The bar joins two swing arms that carry a sweeper's roller brush, so that both ends of the roller lift together. The arms' inner faces are 519 mm apart; each arm is 5 mm thick and has two 6.6 mm holes, 16 mm apart in a level line. An actuator pushes down at mid-span through a pair of lugs that stand on the bar, each 26 mm long across the bar and 4 mm thick. It needs less than 300 N to lift the roller, is rated at 500 N, and can reach 750 N if something jams. The bar swings through 25° over a castor mount, so height is scarce. Volume is 300 a year, in dust and grit.

Length is fixed by the arms, and the height should stay small, so a flat bar lying down suits: 30 × 12 mm in S235, sawn to 519 mm. The 30 mm width takes the lugs with 2 mm each side for a weld.

The worst bending comes from a jammed actuator, with the ends taken as hinged: 750 N × 519 mm / 4 = 97 N m. The section is 30 × 12² / 6 = 720 mm³, which gives 135 MPa, well under the steel's 235. At 500 N it bends by about 1.6 mm.

Each end gets two M6 threads, 13 mm deep and 16 mm apart. Two screws an end keep the arms from turning on the bar, which one central screw wouldn't. The bar is coated after the lugs are welded on, with the threads masked.

The model, in CadQuery:

```python
"""Cross bar, in its place in the sweeper: x is the sweeper's left from its middle, y runs rearward from the brush tips, z up from the floor."""

import cadquery as cq

PITCH = {3: 0.5, 4: 0.7, 5: 0.8, 6: 1, 8: 1.25}


def blind_thread(d, depth):
    """A tapped hole from z = 0 upward, with the drill's point beyond the thread."""
    core, end = (d - PITCH[d]) / 2, depth + 1.9 * PITCH[d]
    return (
        cq.Workplane("XZ")
        .polyline([(0, 0), (d / 2, 0), (d / 2, depth), (core, depth), (core, end), (0, end + 0.6 * core)])
        .close()
        .revolve(360, (0, 0, 0), (0, 1, 0))
    )


PLATE = 4
FRAME_X = 250  # inside of the side plates
SHIELD_T, THRUST_T, ARM_PLAY = 2, 3, 0.5  # a shield, a thrust washer and play fill the gap between the frame's side plate and the left arm; the right arm has the same gap
ARM_GAP = SHIELD_T + THRUST_T + ARM_PLAY
ARM_X = FRAME_X + PLATE + ARM_GAP
BAR = (340, 370, 163, 175)  # y and z of the cross bar

BAR_TAPS = [(ARM_X, y, (BAR[2] + BAR[3]) / 2) for y in (BAR[0] + 7, BAR[1] - 7)]
BAR_THREAD = 13

result = cq.Workplane("XY", origin=(0, BAR[0], BAR[2])).box(
    2 * ARM_X, BAR[1] - BAR[0], BAR[3] - BAR[2], centered=(True, False, False)
)
thread = blind_thread(6, BAR_THREAD).rotate((0, 0, 0), (0, 1, 0), -90)
for at in BAR_TAPS:
    tap = thread.translate(at)
    result = result.cut(tap).cut(tap.mirror("YZ"))
```
